Users push a pickup into this socket by feel, from below and in front. Datum: the plug's axis at the socket's mouth, z rearward, y up, mm.

- Plug: 7.97 diameter, 7 long, with a keyway 2.1 wide and 1 deep on top. Three 1 mm pins at (−1.8, −1.7), (1.8, −1.7), (0, 0.9) stand 3.5 beyond its end. The pickup's barrel, 10 across, stops against the mouth.
- Contacts: three, pressed in; 1.98 diameter over the knurl, for 1.9 holes, 4.2 long, 0.3 flange; leads soldered on in place.
- Key: a 2 x 6 steel pin, to engage before the contacts.
- Leaf spring that carries the socket: 8 wide, on a face at y 9.2, one M2 x 5 screw at z 6.
- Lead: three fine wires, tied at z 20.5.
- Room: nothing below y −5.1; a plate at y 6.7 from z 11.4 back.

Contact load under 0.5 N at the pickup's far end. 3,000 a year.

Soldering next to pressed-in contacts would soften most plastics. Phenolic laminate bears the heat, insulates and mills cleanly, and at this quantity it saves a mould.

The body follows the barrel's 10 mm round below and rises as a square block to the spring's face. Two fences there, 0.6 mm high and 8.1 mm apart, keep the spring straight.

The bore is 8 mm wide and 7.5 mm deep, so the barrel meets the mouth before the plug bottoms. A 45° funnel leads the plug in, and a second funnel 1 mm higher widens it upwards for a plug that arrives high. The key's hole is 3 mm behind the mouth, and the key stands 0.8 mm into the bore. It engages about 1.7 mm before the pins reach their contacts.

Behind the 11 mm body a lug, 3 x 4 mm and 13 mm long, takes the lead's tie in a notch, so a pull never reaches the solder.

The model, in build123d:

```python
"""Socket."""

from build123d import *

TIP_X = -85
NOSE_L = 22
BARREL_L = 51
BARREL_D = 10
BARREL_Z = 5.6
BARREL_X = TIP_X + NOSE_L
PLUG_X = BARREL_X + BARREL_L
PLUG_D = 8
PLUG_L = 7
LEAD_IN = 0.6
KEY_PIN_X = -9
PINS = [(-1.8, -1.7), (1.8, -1.7), (0, 0.9)]
DOWEL_SEAT_D = 1.98
SOCKET_L, SOCKET_TOP, SOCKET_SCREW_X, FUNNEL_RISE = 11, 14.8, -6, 1
LUG_L, LUG_W, LUG_H, LUG_Z = 13, 3, 4, 9.7  # the pickup lead is tied to this lug
LUG_TIE_X, LUG_NOTCH_W, LUG_NOTCH_H = 8.5, 3.5, 1.5  # the cable tie lies in this notch, clear of the plate above
LEAF_W = 8
FENCE_GAP, FENCE_H = LEAF_W + 0.1, 0.6
CONTACT_D = 1.9
SEAT_L = PLUG_L + 0.5
UP = (Align.CENTER, Align.CENTER, Align.MIN)
CUT = Mode.SUBTRACT


def socket_outline():
    with BuildSketch() as outline:
        Circle(BARREL_D / 2)
        Rectangle(BARREL_D, SOCKET_TOP + FENCE_H - BARREL_Z, align=(Align.CENTER, Align.MIN))
    return outline.sketch


mouth = PLUG_D / 2 + LEAD_IN
with BuildPart() as socket:
    extrude(socket_outline(), SOCKET_L)
    with Locations((0, SOCKET_TOP - BARREL_Z)):  # the leaf spring lies between two fences
        Box(FENCE_GAP, FENCE_H, SOCKET_L, align=(Align.CENTER, Align.MIN, Align.MIN), mode=CUT)
    Cylinder(PLUG_D / 2, SEAT_L, align=UP, mode=CUT)
    with Locations((0, 0), (0, FUNNEL_RISE)):
        Cone(mouth, 0, mouth, align=UP, mode=CUT)
    with Locations(*PINS):
        Hole(CONTACT_D / 2)
    with Locations((0, LUG_Z - BARREL_Z, SOCKET_L)):
        Box(LUG_W, LUG_H, LUG_L, align=UP)
    with Locations((0, LUG_Z + (LUG_H - LUG_NOTCH_H) / 2 - BARREL_Z, LUG_TIE_X - PLUG_X)):
        Box(LUG_W, LUG_NOTCH_H, LUG_NOTCH_W, mode=CUT)
    for x, d in ((KEY_PIN_X, DOWEL_SEAT_D), (SOCKET_SCREW_X, 2)):  # key pin, M2
        with Locations(Location((0, 0, x - PLUG_X), (-90, 0, 0))):
            Cylinder(d / 2, SOCKET_TOP, align=UP, mode=CUT)

result = socket.part
```
